The spindle joins a turntable's bearing, worm wheel and table into one turning unit. Heights are from the lower face of the bearing's inner ring.

- Bearing inner ring: 110 mm bore, 12 mm high. A clamp ring from below, with eight M3 screws on a 101 mm circle, must press on it before touching the spindle.
- Worm wheel: 118 mm bore, upper face at 27 mm, eight M4 threads on a 131 mm circle. It goes on from below.
- Table: rests at 33 mm on a 122 mm hub, centred by a 96 mm recess 3 mm deep, with four M6 screws on a 106 mm circle.
- Cables hang through the middle; the parts above and below have 90 mm bores.
- Stall torque from wheel to table: 65 N m.
- Wheel and table must run true to the bearing.
- 40 a year.

Running true decides how this is made: I turn it from C45 tube, then grind the 110, 118 and 96 mm seats, and the faces that bearing, wheel and table bear on, in one holding, so the seats share an axis and the faces stand square to it.

The diameters step up from the bottom. The bearing goes on the 110 mm seat against a 4 mm shoulder, and the wheel slides up the 118 mm seat to a 140 mm flange. The flange is 6 mm thick, from the wheel's face to the table's. The wheel screws' 7 mm heads stand on it, 1 mm outside the table's hub. A 2.5 mm spigot centres the table and stops short of its recess floor.

The lower end stops 0.2 mm inside the bearing's face, so the clamp ring nips the bearing first.

The bore is 90 mm, in line with its neighbours, and leaves a 10 mm wall for the M3 threads. At stall each M6 table screw sees 65 / (4 × 0.053) = 307 N and each wheel screw 65 / (8 × 0.0655) = 124 N, which clamping friction carries.

The part in CadQuery (millimetres):

```python
"""Azimuth spindle. Z = 0 is the housing's underside, 5.5 mm below the lower face of the bearing's inner ring."""

import cadquery as cq

LEAD_IN = 0.5  # chamfer on seats and spigots
PILOT_PLAY = 0.02  # off the diameter of every spigot
NIP = 0.2  # a clamp ring meets its bearing this much before its seat; 0.04 is left with the narrowest bearing in the deepest seat
PITCH = {3: 0.5, 6: 1}  # ISO 261
CORE = {3: 2.5, 6: 5}
CLEAR = {4: 4.5}  # ISO 273
SPIGOT_H = 2.5


class Large:
    """The 200 mm stage. Z is the table's axis, from the housing's underside; the worm lies along Y, with the motor at -Y."""
    bore = 90
    spigot_d = 96
    table_screw, table_pcd = 6, 106
    bearing, bearing_z = (110, 135, 12), 5.5  # crossed roller bearing RB11012
    inner_pcd, inner_screw = 101, 3
    screws = 8  # in each ring
    shoulder_d, flange_d, flange_t = 118, 140, 6
    wheel_pcd, wheel_screw = 131, 4
    face = 10
    worm_z = 27.5


s = Large
s.bearing_top = s.bearing_z + s.bearing[2]
s.wheel_top = s.worm_z + s.face / 2
s.flange_top = s.wheel_top + s.flange_t


def tapped(m, thread):
    """Blind holes are drilled three pitches deeper than their thread."""
    return CORE[m], m, thread, thread + 3 * PITCH[m]


foot, tip = s.bearing_z + NIP, s.flange_top + SPIGOT_H
shoulder_r = (s.shoulder_d - PILOT_PLAY) / 2
spigot_r = (s.spigot_d - PILOT_PLAY) / 2

spindle = (
    cq.Workplane("XZ")
    .polyline([
        (s.bore / 2, foot), (s.bearing[0] / 2, foot), (s.bearing[0] / 2, s.bearing_top),
        (shoulder_r, s.bearing_top), (shoulder_r, s.wheel_top),
        (s.flange_d / 2, s.wheel_top), (s.flange_d / 2, s.flange_top),
        (spigot_r, s.flange_top), (spigot_r, tip), (s.bore / 2, tip),
    ])
    .close()
    .revolve(360, (0, 0, 0), (0, 1, 0))
)

# shoulder, flange, and both ends
spindle = spindle.edges(cq.selectors.RadiusNthSelector(-2)).edges("<Z").chamfer(LEAD_IN)
spindle = spindle.edges(cq.selectors.RadiusNthSelector(-1)).chamfer(0.3)
spindle = spindle.edges(">Z").chamfer(LEAD_IN)
spindle = spindle.edges("<Z").chamfer(0.3)

# wheel
spindle = (
    spindle.faces(">Z").workplane(offset=-SPIGOT_H)
    .polarArray(s.wheel_pcd / 2, 0, 360, s.screws)
    .hole(CLEAR[s.wheel_screw], s.flange_t)
)

# table
spindle = (
    spindle.faces(">Z").workplane(offset=-SPIGOT_H)
    .polarArray(s.table_pcd / 2, 0, 360, 4)
    .cboreHole(*tapped(s.table_screw, 10))
)

# clamp ring
spindle = (
    spindle.faces("<Z").workplane()
    .polarArray(s.inner_pcd / 2, 0, 360, s.screws)
    .cboreHole(*tapped(s.inner_screw, 7))
)

result = spindle
```
